This part turns a robot's wrist through 90° and back. A rack, moved by an air piston, drives it, and it drives a 15 mm shaft.

Datum: the shaft's axis, with the rack upright behind it.

- Rack: module 1.5, 20° pressure angle, pitch line 21 mm behind the axis, stroke 33 mm, force up to 1,180 N either way. While the wrist hangs down, the rack is at the top of its stroke, with one of its teeth level with the axis.
- A hardened 5 x 24 mm pin, centred on the axis, fixes the part to the shaft. It is pushed in and drawn out from the front while the wrist hangs down, and must not be able to come out towards the rack.
- The housing leaves a room 16 mm wide, with a cover 15 mm in front of the axis.
- It works in grease, at several turns a minute for years.
- Yearly quantity: 40.

A pitch radius of 21 mm at module 1.5 is a wheel of 28 teeth. A whole wheel reaches 22.5 mm and would go through the cover at 15 mm. Only 90° is ever used, so ten teeth stay, which span 129° and leave a margin at both ends of the stroke.

The blank is turned, hobbed as a whole wheel, and the idle teeth are milled off. That needs only a standard hob.

At 12 mm width, the tooth root sees 1,180 / (12 × 1.5 × 0.35) = 187 MPa. The load reverses and the teeth slide, so I take 42CrMo4 and harden them.

The hub is 22 mm across, 23 mm within the width of the teeth, and 15.6 mm long, which leaves 0.2 mm each side in the room. The pin's 5 mm hole starts at the hub's front and ends blind, 13 mm behind the axis, under the teeth. The pin carries 24.8 N m in double shear: 24,800 / 7.5 / 2 / 19.6 = 84 MPa.

The model, in CadQuery:

```python
"""Sector, as it stands while the wrist hangs down: x points to the front, y up, and z along the shaft's axis."""

import math
import cadquery as cq

MODULE, SECTOR_TEETH, SECTOR_W, SECTOR_HUB, BACKLASH = 1.5, 28, 12, (22, 15.6), 0.08
SECTOR_GAPS = (6, 11, 16)  # the tooth gaps at its first edge, its middle and its last edge
SECTOR_R = MODULE * SECTOR_TEETH / 2
SHAFT_D = 15
CROSS_PIN = (5, 24)
DOWEL_END = 1


def tooth_gap():
    """One gap between the sector's involute teeth, about the x axis."""
    angle = math.radians(20)
    base, root, tip = SECTOR_R * math.cos(angle), SECTOR_R - 1.25 * MODULE, SECTOR_R + 1.2 * MODULE
    start = (math.pi * MODULE / 4 + BACKLASH / 2) / SECTOR_R - math.tan(angle) + angle
    radii = [base + (tip - base) * (k / 5) ** 2 for k in range(6)]
    turns = [start + math.tan(math.acos(base / r)) - math.acos(base / r) for r in radii]
    flank = [(r * math.cos(t), r * math.sin(t)) for r, t in zip(radii, turns)]
    opposite = [(x, -y) for x, y in reversed(flank)]
    return (
        cq.Workplane("XY", origin=(0, 0, -SECTOR_W / 2))
        .moveTo(root, 0)
        .lineTo(root * math.cos(start), root * math.sin(start))
        .lineTo(*flank[0])
        .spline(flank[1:], includeCurrent=True)
        .lineTo(tip, 0)
        .lineTo(*opposite[0])
        .spline(opposite[1:], includeCurrent=True)
        .lineTo(root * math.cos(start), -root * math.sin(start))
        .close()
        .extrude(SECTOR_W)
    )


def sector_blank():
    """The wedge that keeps its teeth, and the hub."""
    turns = [2 * math.pi * gap / SECTOR_TEETH for gap in SECTOR_GAPS]
    corners = [(2 * SECTOR_R * math.cos(t), 2 * SECTOR_R * math.sin(t)) for t in turns]
    hub = (
        cq.Workplane("XY")
        .cylinder(SECTOR_W, SECTOR_HUB[0] / 2 + 0.5)
        .rotate((0, 0, 0), (0, 0, 1), math.degrees(turns[1]))
    )
    return (
        cq.Workplane("XY", origin=(0, 0, -SECTOR_W / 2))
        .polyline([(0, 0), *corners])
        .close()
        .extrude(SECTOR_W)
        .union(hub)
        .edges("|Z")
        .filter(lambda e: 1 < abs(e.Center().y) < SECTOR_HUB[0] / 2 + 0.5)
        .fillet(3.2)
    )


gap, blank = tooth_gap(), sector_blank()

# Toothed wedge
sector = cq.Workplane("XY").cylinder(SECTOR_W, SECTOR_R + MODULE)
for k in range(SECTOR_GAPS[0], SECTOR_GAPS[-1] + 1):
    sector = sector.cut(gap.rotate((0, 0, 0), (0, 0, 1), 360 * k / SECTOR_TEETH))
sector = sector.intersect(blank)

# Hub and bore, with a chamfer at each mouth of the bore
sector = (
    sector.union(cq.Workplane("XY").cylinder(SECTOR_HUB[1], SECTOR_HUB[0] / 2))
    .cut(cq.Workplane("XY").cylinder(SECTOR_HUB[1], SHAFT_D / 2))
    .faces("<Z or >Z")
    .edges(cq.selectors.RadiusNthSelector(0))
    .chamfer(0.5)
)

# Cross pin's hole, from the front
pin_end = -CROSS_PIN[1] / 2 - DOWEL_END
cross_hole = (
    cq.Workplane("YZ")
    .workplane(offset=pin_end)
    .circle(CROSS_PIN[0] / 2)
    .extrude(SECTOR_R - pin_end)
)

result = sector.cut(cross_hole)
```
